An outdoor robot carries its video antenna on a round post, 19.05 mm in diameter, that must lift out by hand for transport. Design the foot that holds the post to the deck.

Datum: the post's axis and the deck's top. The post's lower end is 81 mm up, and the antenna's tip 372 mm. Two M5 threads lie at x ±18 in the hull's rim, 6 mm below the deck's top; the deck has clearance holes over them. The deck's edge is 13 mm to the right of the axis. A loudspeaker box, 96 mm high, begins 16 mm to the left, and an accessory rail 26 mm ahead. A hand knob with an M6 stud, 34 mm across, locks the post from the front and must be easy to reach above the box.

A branch or a door may push the antenna's tip with 50 N. One per robot, 80 a year.

Room is tight at the deck and free above, so the foot is a slim column with a wide base and a socket on top. One profile, 25 mm thick, gives all three and fits between the deck's edge and the loudspeaker. It is milled from 6061 and anodised; at 80 a year a casting pattern would not pay.

The base is 48 mm long and 9 mm high, with the two screws outside the column. The column is 17 x 25 mm. A push of 50 N at the tip bends it near the base with about 18 N m; across the thin side that is 15 MPa.

The socket starts at 81 mm and is 50 mm deep, more than twice the post's diameter, so the post stands firm with 0.15 mm of play. Here the profile widens to 31 mm, which leaves 5.9 mm of wall for the knob's M6 thread. The knob sits 118 mm up, so its rim clears the box by 5 mm.

A blind socket would be a cup that catches rain, above all while the post is out, and water that freezes in it would jam the post. So a 4 mm drain hole runs through the socket's rear wall, centred 82.5 mm up, where it cuts 0.5 mm below the socket's floor and empties the cup. The narrow gap round the post would still hold water, and ice there grips too, so the post's lower 50 mm is smeared with silicone grease before it goes in.

CAD program (build123d, mm):

```python
"""Antenna foot. X and Y are measured from the post's axis, heights from the floor under the robot: the deck's top is at z = 203.96."""

from build123d import *

PLATE = 4.76
LEAD_IN = 0.5  # chamfer on seats and shaft ends
CLEAR = {2: 2.4, 2.5: 2.9, 3: 3.4, 4: 4.5, 5: 5.5, 6: 6.6, 8: 9, 10: 11, 12: 12.5}  # clearance holes, to ISO 273 up to M10
BOTH = (-1, 1)
RIM_TOP = 198
GASKET_FITTED = 1.2
DECK_Z = RIM_TOP + GASKET_FITTED
DECK_TOP = DECK_Z + PLATE
POST_AT = (-322, -122)
POST_FOOT = (46, 25)
POST_FOOT_H = 9
POST_D = 19.05
POST_SOCKET, POST_SOCKET_TOP, POST_KNOB_Z, POST_BOTTOM = 25, 335, 322, 285
POST_DRAIN = (4, 1.5)  # diameter; height of its middle above the socket's floor
POST_SCREWS = [(POST_AT[0] + s * 18, POST_AT[1]) for s in BOTH]
CUT = Mode.SUBTRACT
UNDER = (Align.CENTER, Align.CENTER, Align.MAX)
PX = (1, 0, 0)
NX = (-1, 0, 0)
PZ = (0, 0, 1)
NZ = (0, 0, -1)


def at_y(y):
    """Sketch plane with axes X, Z; it extrudes toward -Y."""
    return Plane.XZ.offset(-y)


def seat(point, out, x_way=None):
    """The place at a point of a face, with Z out of the face."""
    return Plane(point, x_dir=x_way, z_dir=out).location


def outline(*corners, mode=Mode.ADD):
    """Sketches a polygon; a corner (x, y, r) is rounded."""
    with BuildSketch(mode=Mode.PRIVATE) as shape:
        Polygon(*[c[:2] for c in corners], align=None)
        for x, y, radius in [c for c in corners if len(c) == 3]:
            fillet(shape.vertices().sort_by_distance((x, y))[0], radius)
    face = shape.face()
    add(face if face.normal_at().Z > 0 else -face, mode=mode)


def drill(points, out, d, depth):
    with Locations(*[seat(p, out) for p in points]):
        Cylinder(d / 2, depth, align=UNDER, mode=CUT)


def bore(points, out, d, depth, lead_in=LEAD_IN):
    """A seat with its lead-in chamfer."""
    drill(points, out, d, depth)
    with Locations(*[seat(p, out) for p in points]):
        Cone(d / 2, d / 2 + lead_in, lead_in, align=UNDER, mode=CUT)


with BuildPart() as foot:
    with BuildSketch(at_y(POST_FOOT[1] / 2)):
        side = [(POST_FOOT[0] / 2 + 1, DECK_TOP), (POST_FOOT[0] / 2 + 1, DECK_TOP + POST_FOOT_H), (POST_SOCKET / 2 - 4, DECK_TOP + POST_FOOT_H, 5),
                (POST_SOCKET / 2 - 4, POST_BOTTOM - 20, 20), (POST_SOCKET / 2 + 3, POST_BOTTOM - 4), (POST_SOCKET / 2 + 3, POST_SOCKET_TOP)]
        outline(*side, *[(-c[0], *c[1:]) for c in side[::-1]])
    extrude(amount=POST_FOOT[1])
    bore([(0, 0, POST_SOCKET_TOP)], PZ, POST_D + 0.15, POST_SOCKET_TOP - POST_BOTTOM)
    drill([(x - POST_AT[0], 0, DECK_TOP) for x, y in POST_SCREWS], NZ, CLEAR[5], POST_FOOT_H)
    drill([(POST_SOCKET / 2 + 3, 0, POST_KNOB_Z)], PX, 6, POST_SOCKET / 2)  # tapped
    drill([(-POST_SOCKET / 2 - 3, 0, POST_BOTTOM + POST_DRAIN[1])], NX, POST_DRAIN[0], POST_SOCKET / 2)  # lets rain out of the socket

result = foot.part
```
